Design the bracket that holds a stone saw's control panel beside the right-hand column. It is welded to the column's flat front face, which is 240 mm wide. Measured outward from that face's right edge, the panel's floor runs from 75 to 319 mm and has two 11 mm holes, at 107 and 237 mm, on a line 20 mm ahead of the face. The panel stands on the bracket, weighs about 30 kg with its middle at 197 mm, and a worker may lean on it with 500 N. The air is wet and gritty. 40 are needed a year.

A plain flat bar does this with one saw cut and two holes. I take 40 × 25 mm S235, 480 mm long, lying with its 40 mm side level so that the panel has a broad seat and the holes fall on its middle line.

Of that length 225 mm lies along the column for the weld, and 255 mm stands out, which leaves 18 mm of bar past the outer hole's centre.

The worker may lean on the panel's outer edge, 319 mm out. His 500 N there and the panel's 300 N at 197 mm make 219 N·m at the column's edge. The bar's section modulus is 40 × 25² / 6 = 4,170 mm³, so the stress is 52 MPa, under a quarter of the steel's yield strength of 235 MPa.

Both holes are tapped M10 right through. The 25 mm of thread needs no nut, and the panel can be bolted down from inside.

The part in FreeCAD (millimetres):

```python
"""Panel arm.

x runs outward from the bar's inner end, which lies 225 mm inside the column's right edge. y = 0 is the bar's middle line,
20 mm ahead of the column's face, and y points to the column. z = 0 is the top, on which the panel stands.
PANEL_X (the panel's middle) and PANEL_ARM_X (the bar's inner end) are counted from the machine's middle.
"""

import FreeCAD as App
import Part
from FreeCAD import Vector


PANEL_X = 2057
PANEL_ARM, PANEL_ARM_X, PANEL_BOLTS = (480, 40, 25), 1635, (-90, 40)
THROUGH = 300


def pierce(shape, points, diameter):
    """Holes right through, along z."""
    for x, y in points:
        shape = shape.cut(Part.makeCylinder(diameter / 2, THROUGH, Vector(x, y, -THROUGH / 2)))
    return shape


arm = Part.makeBox(*PANEL_ARM, Vector(0, -PANEL_ARM[1] / 2, -PANEL_ARM[2]))
arm = pierce(arm, [(PANEL_X + x - PANEL_ARM_X, 0) for x in PANEL_BOLTS], 10)

result = arm
Part.show(result)
```
